A motor controller needs a place beside the battery, but it must stay on the machine when the battery is taken down. Please design what carries it.

Datum: the axis of the spine's lower tube, 19.9 mm outside, above your part's middle. The controller is a sleeved box, 60 mm long, 27 high and 16 thick, and weighs 48 g. Its centre is 25 mm to the left as seen from the front, 23 mm below and 9 mm forward, and it leans nose down by 12 degrees. It rests on 1.5 mm of foam on its inner side and is held by a cable tie round box and support. The outer side has the heat sink and must stay open to the air.

The battery hangs under the tube. Its top is 24.7 mm below the datum and its side 11.5 mm to the left; it is removed downward. A saddle bonded under the tube, from 15 to 37 mm forward, bears it there. Two releasable bands, 3.6 mm wide and 1.3 thick, go round tube and battery 19 and 33 mm forward, and run down the battery's sides. We build a single one.

The support has to hang from the tube and pass between controller and battery. The box's inner side is 17 mm from the centreline and the foam takes 1.5, so a plate may lie between 15.5 and 11.5 mm. I make it 2.5 mm thick, which leaves 1.5 mm to the battery, with the cable tie in that gap. The battery's two bands run through the same gap and leave 0.2 mm to the plate, so file its inner face there if the print comes out thick. The controller's tie is 1 mm thick and has no room on top of a band; it goes between the two, 26 mm forward. With the bands opened, the pack drops away without touching the plate.

The plate is 48 x 27 mm and leans by the same 12 degrees as the controller. It is shorter than the box, so both ends stay free for the leads. The tie goes round plate and box, and the heat sink faces outward.

At the top a half shell, 24 mm long with a 2 mm wall, is bonded to the side of the tube. It covers only one side, so it goes on sideways after the spine is built. A short bridge joins shell and plate. For one piece that carries 48 g, printed PA12 is strong enough and needs no tooling.

The model, in FreeCAD:

```python
"""Controller seat. A half shell on the lower tube, and a plate that hangs clear of the battery"""

import FreeCAD as App
import Part
from FreeCAD import Vector

LOW_Z = 206
TUBE_D = 20
RING_D = 25
ESC = (16, 60, 27)
ESC_AT = (-25, -121, 183)
ESC_LEAN = 12
SEAT_T, SEAT_L, SEAT_SHELL, SEAT_Y = 2.5, 48, 24, -112  # the controller's seat on the lower tube
FOAM_T = 1.5


def slab(xs, ys, zs):
    size = [b - a for a, b in (xs, ys, zs)]
    return Part.makeBox(*size, Vector(xs[0], ys[0], zs[0]))


def cylinder(radius):
    return Part.makeCylinder(radius, SEAT_SHELL, Vector(0, -SEAT_SHELL / 2, 0), Vector(0, 1, 0))


ESC_LEVEL = App.Placement(Vector(*ESC_AT), App.Rotation(Vector(1, 0, 0), ESC_LEAN))
SEAT_FACE = ESC[0] / 2 + FOAM_T

outer, span = ESC_AT[0] + SEAT_FACE, (-SEAT_SHELL / 2, SEAT_SHELL / 2)

piece = cylinder(RING_D / 2 - 0.5)
piece = piece.cut(slab((-1, RING_D), span, (-RING_D, RING_D)))

plate = slab((SEAT_FACE, SEAT_FACE + SEAT_T), (-SEAT_L / 2, SEAT_L / 2), (-ESC[2] / 2, ESC[2] / 2))
plate.Placement = App.Placement(Vector(0, -SEAT_Y, -LOW_Z), App.Rotation()) * ESC_LEVEL

piece = piece.multiFuse([
    slab((outer, -TUBE_D / 4), span, (-7, 0)),
    slab((outer, outer + SEAT_T), span, (ESC_AT[2] - LOW_Z, 0)),
    plate,
])
piece = piece.cut(cylinder(TUBE_D / 2))

result = piece.removeSplitter()
Part.show(result)
```
